A robot's 3 mm ABS service lid snaps onto ball studs, and this part links the lid to one stud's rubber socket. The socket is 16 mm across and 13 mm tall, and its lower end sits 3 mm above the post that carries the stud. On the stud's axis the lid's underside is 53 mm above that post and slopes by about 13.4 degrees; within 15 mm of the axis it bulges up to about 1 mm from a flat plane. The same part has to serve on the left and the right, where the slope faces mirrored ways. Each socket pulls with 30 N when the lid is lifted. Two per robot make 200 a year.

What matters is that one part fits both sides. A round body with a flat, slanted top does that: turned about its axis, it meets either slope. A flat along one side, 10.5 mm from the axis, tells the bonding jig which way the slope faces.

It is printed in ABS, like the lid, so one adhesive suits both. It stands on its foot, and no tool is needed.

The boss is about 50 mm tall and widens from 24 mm at the foot to 30 mm under the lid. That gives roughly 650 mm² of bond, so 30 N asks only 0.05 MPa. The flat top stays about 0.4 mm off the lid at its closest, and the adhesive fills the bulge.

A 16.3 mm pocket, 13 mm deep with a chamfered mouth, takes the socket. The socket is glued in, as nothing else holds it there against the 30 N.

The part in build123d (millimetres):

```python
"""Front deck boss."""

import math
from functools import cache
from typing import NamedTuple
from build123d import *

FORE = Vector(0, 1, 0)
UP = Vector(0, 0, 1)
FAR = 700  # beyond every face of the part
SHEET_T = 3
PITCH = {3: 0.5, 4: 0.7, 5: 0.8, 6: 1.0, 8: 1.25}
TAP_DRILL = {3: 2.5, 4: 3.3, 5: 4.2, 6: 5.0, 8: 6.8}
DRILL_POINT = 140


class Holes(NamedTuple):
    """Like holes that enter at the points `at` and run `along`. A tapped hole has its thread's d and depth."""
    at: list
    along: Vector
    d: float
    depth: float
    tap: bool = False
    blind: bool = False
    sink: float = 0
    ream: bool = False

    @property
    def drilled(self):
        return self.depth + (3 * PITCH[self.d] if self.tap and self.blind else 0)

    def seats(self, lift=0):
        return [seat(Vector(p) - self.along * lift, self.along) for p in self.at]


def seat(point, along):
    """The place of a screw, or of a tool, that points along."""
    return Plane(point, z_dir=-Vector(along)).location


def circle(pitch_circle, count, start=45):
    turns = [math.radians(start + 360 * k / count) for k in range(count)]
    return [(pitch_circle / 2 * math.cos(a), pitch_circle / 2 * math.sin(a)) for a in turns]


def outline(points, plane=Plane.XY):
    """A face through corners (u, v) or (u, v, radius)."""
    with BuildSketch(plane) as sketch:
        Polygon(*[p[:2] for p in points], align=None)
        for u, v, radius in [p for p in points if len(p) > 2]:
            fillet(sketch.vertices().sort_by_distance((u, v, 0))[0], radius)
    return sketch.sketch


def lathe(points):
    """Revolves a half section of (radius, z) about z."""
    revolve(outline(points, Plane.XZ), Axis.Z)


def block(xs, ys, zs, mode=Mode.ADD):
    with Locations((sum(xs) / 2, sum(ys) / 2, sum(zs) / 2)):
        Box(*(abs(b - a) for a, b in (xs, ys, zs)), mode=mode)


@cache
def drill_shape(d, depth, blind, drilled, tap, sink):
    r, core = d / 2, (TAP_DRILL[d] if tap else d) / 2
    mouth = [(sink / 2, 0), (r, r - sink / 2)] if sink else [(r, 0)]
    floor = [(core, -depth), (core, -drilled)] if drilled > depth else []
    with BuildPart() as tool:
        lathe([(0, 0), *mouth, (r, -depth), *floor, (0, -drilled - blind * core / math.tan(math.radians(DRILL_POINT / 2)))])
    return tool.part


def drill(*rows):
    add([at * drill_shape(h.d, h.depth, h.blind, h.drilled, h.tap, h.sink) for h in rows for at in h.seats()], mode=Mode.SUBTRACT)


WALL = 3  # of the formed and printed covers
LIDAR_Y = 95
CROWN = [(-440, 458, 13), (-395, 480, 15), (-345, 498, 19), (-280, 510, 24), (-215, 516, 27), (-60, 517, 34), (100, 508, 35), (200, 490, 32), (310, 450, 32)]
SHOULDER_X = 235
HUMP_Z, HUMP_TOP_R, HUMP_FOOT_R, HUMP_TAIL = 528, 75, 160, 0.8


def blend(rows, t):
    """The row at t on smooth curves through the given rows."""
    k = max(i for i in range(len(rows) - 1) if rows[i][0] <= t or i == 0)
    rates = [[(q - p) / (b[0] - a[0]) for p, q in zip(a, b)] for a, b in zip(rows, rows[1:])]
    slopes = [rates[0], *([(p + q) / 2 for p, q in zip(a, b)] for a, b in zip(rates, rates[1:])), rates[-1]]
    h = rows[k + 1][0] - rows[k][0]
    s = (t - rows[k][0]) / h
    return [(1 + 2 * s) * (1 - s) ** 2 * a + s * (1 - s) ** 2 * h * p + s * s * (3 - 2 * s) * b + s * s * (s - 1) * h * q
            for a, b, p, q in zip(rows[k], rows[k + 1], slopes[k], slopes[k + 1])]


def deck_z(x, y):
    _, z, fall = blend(CROWN, y)
    z -= fall * (x / SHOULDER_X) ** 2
    r = math.hypot(x, (y - LIDAR_Y) * (1 if y > LIDAR_Y else HUMP_TAIL))
    s = min(max((HUMP_FOOT_R - r) / (HUMP_FOOT_R - HUMP_TOP_R), 0), 1)
    return z + (HUMP_Z - z) * s * s * (3 - 2 * s)


def deck_normal(x, y):
    return Vector(deck_z(x - 1, y) - deck_z(x + 1, y), deck_z(x, y - 1) - deck_z(x, y + 1), 2).normalized()


def deck_plane(x, y, inset=0):
    return Plane(Vector(x, y, deck_z(x, y)) - deck_normal(x, y) * inset, FORE.cross(deck_normal(x, y)), deck_normal(x, y))


TOP_Z = 330
SHELF_Z = TOP_Z + SHEET_T
DECK_POSTS = [(166, -255), (166, -150), (166, 110)]
DECK_POST_L = 100
DECK_BOSS_D = 30
BALL_SOCKET_D, BALL_SOCKET_Z = 16, (3, 16)  # above the post
DECK_POST_Z = SHELF_Z + DECK_POST_L
DECK_BOSS_Z = DECK_POST_Z + BALL_SOCKET_Z[0]
DECK_BOND, HUMP_BOND = 0.18, 0.36  # bond lines between a flat-topped boss and the deck, which curves more beside the hump


def deck_boss(x, y, bond=DECK_BOND):
    """Round, with a slanted top: turned about its axis it serves on either side. The jig clocks it by its flat. z = 0 is its foot, 3 above the post."""
    face, slope = deck_plane(x, y), math.acos(deck_normal(x, y).Z)
    sag = max(-face.to_local_coords(Vector(x + u, y + v, deck_z(x + u, y + v))).Z for u, v in circle(DECK_BOSS_D, 12))
    top = deck_z(x, y) - (WALL + bond + sag) / math.cos(slope) - DECK_BOSS_Z
    foot = BALL_SOCKET_D / 2 + 4
    with BuildPart() as boss:
        lathe([(0, 0), (foot, 0), (DECK_BOSS_D / 2, top - 12), (DECK_BOSS_D / 2, top + 12), (0, top + 12)])
        split(bisect_by=Plane((0, 0, top), z_dir=(math.sin(slope), 0, math.cos(slope))), keep=Keep.BOTTOM)
        block((foot - 1.5, FAR), (-FAR, FAR), (0, FAR), Mode.SUBTRACT)
        drill(Holes([(0, 0, 0)], UP, BALL_SOCKET_D + 0.3, BALL_SOCKET_Z[1] - BALL_SOCKET_Z[0], sink=BALL_SOCKET_D + 1.3))
    return boss.part


def lift(z):
    return Pos(0, 0, z)


result = deck_boss(*DECK_POSTS[2], HUMP_BOND)
```
